A therapy glove's soft cuff, 62 mm across outside, is slit along its palm side so that a limp hand can be laid in. We need the strap that closes it. Its root is sewn to the cuff's little-finger half through a stitched box, 21 mm across the strap and 17 mm along it. The free end carries a fastener patch of the same size, which grips the loop fabric of the thumb-side half. At least 35 mm must remain between the two boxes to bridge the slit. A 20 N tug on an air line lifts the cuff off the wrist, and the strap's two ends share it at 10 N each. It lies near the skin and is opened several times a day. Yearly need: 10,000.

The strap has to hold 10 N, yet sit softly on a wrist that may have little feeling. I cut it from 2 mm knit-faced neoprene on a steel-rule die.

It is 31 mm wide, which leaves 5 mm of soft cloth on each side of the 21 mm boxes. At 10 N it carries 10 / 31 = 0.3 N per mm of width.

The length is about 87 mm, wrapping 146 degrees of the cuff. Each box and its end margin take 22.5 mm, so 42 mm remains to bridge the slit. The strap is set to an inside radius of 31.4 mm, just over the cuff's 31, so it lies round the cuff without being stretched. Both ends have corners of 6 mm radius, as square ones would lift and catch on a sleeve.

The part in CadQuery (millimetres):

```python
"""Wrist strap."""

import math
import cadquery as cq

CLOTH = 2  # faced neoprene and loop fabric
CUFF_R = 31
STRAP_W = 31
WRIST_STRAP = (2.5, 26, 146)  # from the cuff's edge, start above the thumb side, wrap
STRAP_SLACK = 0.4
WRIST_STRAP_R = 6

STRAP_R = CUFF_R + STRAP_SLACK
FLAT = 2  # straight run at each end
WRIST_STRAP_L = 2 * FLAT + math.radians(WRIST_STRAP[2]) * (STRAP_R + CLOTH / 2)


def bend_point(radius, angle, run=0):
    """A point in XZ at that angle round the bend, then so far straight on."""
    a = math.radians(angle)
    return (
        FLAT + radius * math.sin(a) + run * math.cos(a),
        -STRAP_R + radius * math.cos(a) - run * math.sin(a),
    )


def corners(width, radius):
    """What rounding takes off the end of a strip at x = 0."""
    rounded = (
        cq.Workplane("XY")
        .box(4 * radius, width, 16, centered=(False, True, True))
        .edges("|Z")
        .fillet(radius)
    )
    return (
        cq.Workplane("XY")
        .box(radius + 2, width + 4, 12, centered=(False, True, True))
        .translate((-2, 0, 0))
        .cut(rounded)
    )


def round_strap(tool, along):
    """The tool moved to the wrist strap's underside, so far from its end."""
    angle = math.degrees((along - FLAT) / (STRAP_R + CLOTH / 2))
    return tool.translate((FLAT, 0, 0)).rotate((FLAT, 0, -STRAP_R), (FLAT, 1, -STRAP_R), angle)


wrap = WRIST_STRAP[2]
outer_r = STRAP_R + CLOTH
strap = (
    cq.Workplane("XZ")
    .moveTo(0, 0)
    .lineTo(FLAT, 0)
    .threePointArc(bend_point(STRAP_R, wrap / 2), bend_point(STRAP_R, wrap))
    .lineTo(*bend_point(STRAP_R, wrap, FLAT))
    .lineTo(*bend_point(outer_r, wrap, FLAT))
    .lineTo(*bend_point(outer_r, wrap))
    .threePointArc(bend_point(outer_r, wrap / 2), (FLAT, CLOTH))
    .lineTo(0, CLOTH)
    .close()
    .extrude(STRAP_W / 2, both=True)
)

end = corners(STRAP_W + 0.02, WRIST_STRAP_R).translate((-WRIST_STRAP_R / 2, 0, 0))
far_end = end.rotate((0, 0, 0), (0, 0, 1), 180)

result = (
    strap
    .cut(round_strap(end, WRIST_STRAP_R / 2))
    .cut(round_strap(far_end, WRIST_STRAP_L - WRIST_STRAP_R / 2))
)
```
